- A grip on the back edge of a robot's table stand. Two people lift the stand; one holds here, the other the front edge.
- Whole weight 23.7 kg. Half of it, doubled for a jerk, is 233 N upward.
- Stand: steel plate, 10 mm thick, with two Ø4.5 holes 110 mm apart, open from below.
- A cable arches over this spot, so keep within 45 mm above the plate.
- Four fingers must go under it.
- Often touched, and seen by customers at fairs.
- 3,000 a year.

A bent rod is the simplest grip, all in one piece. Stainless 304, polished, stands up to constant touching.

The rod's diameter comes from the lift. With 233 N in the middle of a 110 mm span the moment is at most 233 × 110 / 4 = 6,400 N mm. An 8 mm rod has a section modulus of 50 mm³ and sees 127 MPa, under the roughly 200 MPa at which 304 yields. A 6 mm rod would see 300 and stay bent.

The bow's centre line stands 32 mm above the plate. That leaves an opening 102 mm wide and 28 mm high for the fingers, and a top at 36 mm, clear of the cable. The corners are bent to a 10 mm radius.

Each leg is tapped M4, 12 mm deep, from its end. Screws from below hold it and leave nothing to see on top. The drilled holes end well before the bends.

The model, in CadQuery:

```python
"""Handle."""

import cadquery as cq

HANDLE_SPAN = 110
HANDLE_H = 32
HANDLE_D = 8
HANDLE_BEND = 10
PITCH = 0.7  # M4


def handle_holes():
    """Tapped M4 holes, 12 deep. A blind thread is drilled three pitches deeper."""
    d, depth = 4, 12
    places = cq.Workplane("XY").pushPoints([(-half, 0), (half, 0)])
    threads = places.circle(d / 2).extrude(depth)
    cores = places.circle((d - PITCH) / 2).extrude(depth + 3 * PITCH)
    return threads.union(cores)


half = HANDLE_SPAN / 2
path = (
    cq.Workplane("XZ")
    .moveTo(-half, 0)
    .lineTo(-half, HANDLE_H - HANDLE_BEND)
    .tangentArcPoint((-half + HANDLE_BEND, HANDLE_H), relative=False)
    .lineTo(half - HANDLE_BEND, HANDLE_H)
    .tangentArcPoint((half, HANDLE_H - HANDLE_BEND), relative=False)
    .lineTo(half, 0)
)
handle = (
    cq.Workplane("XY")
    .center(-half, 0)
    .circle(HANDLE_D / 2)
    .sweep(path)
    .cut(handle_holes())
)

result = handle
```
